Inside a drone's body, a removable shelf carries the flight electronics above the power board. Datum: the body's centre; y towards the tail.

- Four posts with M4 threads at x = ±46, y = ±118; their tops are 62 mm above the floor, with a roof at 120 mm that has windows over the posts.
- Five units, 315 g in all, stuck down on foam pads in one row on the centre line. The row is 64 mm wide at most and runs from y = −176 to 120.
- Leads from the board below come up at x = ±41, around y = −82 and y = 9.
- The loaded shelf slides in and out at the nose, through an opening 135 mm wide.
- The two-bladed rotors shake the body at 97 Hz in hover and up to 145 Hz; the shelf must not resonate in that range.
- 100 a year.

Vibration decides this part. A flat 2 mm aluminium sheet over the 236 mm between the posts would ring at about 83 Hz even unladen, and would meet the rotors' beat on the way up to speed. Turning up both long edges to 14 mm makes it a shallow channel; its first mode is estimated at 190 Hz, still to be tested.

The shelf is 5052, which bends without cracking, laser-cut and folded in two bends. It measures 118 × 330 mm, so it passes the nose opening with 8.5 mm to spare each side. It lies 15 mm towards the nose from the body's centre, since the row of units reaches further that way.

Four slots of 12 × 30 mm, two on each side of the row, let the leads through with their plugs. Four 4.5 mm holes take the post screws from above.

The part in OpenSCAD (millimetres):

```openscad
// Avionics shelf. x and y run from the body's centre; z = 0 is its underside, on the posts' tops.

$fn = 96;
eps = 0.01;

CLEAR_4 = 4.5;  // ISO 273 medium clearance hole
SHELF = [118, 330];
SHELF_Y = -15;
SHELF_T = 2;
SHELF_POSTS = [92, 236];
SHELF_FLANGE = 14;  // its turned-up edges lift its first mode to 190 Hz; the blades beat at 145 Hz at most
SHELF_SLOT = [12, 30];
SHELF_SLOT_X = 41;
SHELF_SLOT_Y = [-82, 9];

BEND_R = 2 * SHELF_T;  // outside of the bend


function corners(w, h) = [for (sx = [1, -1], sy = [1, -1]) [sx * w / 2, sy * h / 2]];

SHELF_POST_SPOTS = corners(SHELF_POSTS[0], SHELF_POSTS[1]);


module round_holes(d, spots) {
    for (p = spots)
        translate(p) circle(d = d);
}

module slot(w, l) {
    hull()
        for (side = [1, -1])
            translate([0, side * (l - w) / 2]) circle(d = w);
}

module shelf_holes() {
    for (side = [1, -1], y = SHELF_SLOT_Y)
        translate([side * SHELF_SLOT_X, y]) slot(SHELF_SLOT[0], SHELF_SLOT[1]);
    round_holes(CLEAR_4, SHELF_POST_SPOTS);
}

// A block from bottom to top with its two lower corners rounded
module trough(w, bottom, top, r) {
    hull() {
        for (side = [1, -1])
            translate([side * (w / 2 - r), bottom + r]) circle(r);
        translate([-w / 2, bottom + r]) square([w, top - bottom - r]);
    }
}

module profile() {
    difference() {
        trough(SHELF[0], 0, SHELF_FLANGE, BEND_R);
        trough(SHELF[0] - 2 * SHELF_T, SHELF_T, SHELF_FLANGE + eps, BEND_R - SHELF_T);
    }
}

difference() {
    translate([0, SHELF_Y, 0])
        rotate([90, 0, 0])
            linear_extrude(SHELF[1], center = true) profile();
    translate([0, 0, -eps])
        linear_extrude(SHELF_T + 2 * eps) shelf_holes();
}
```
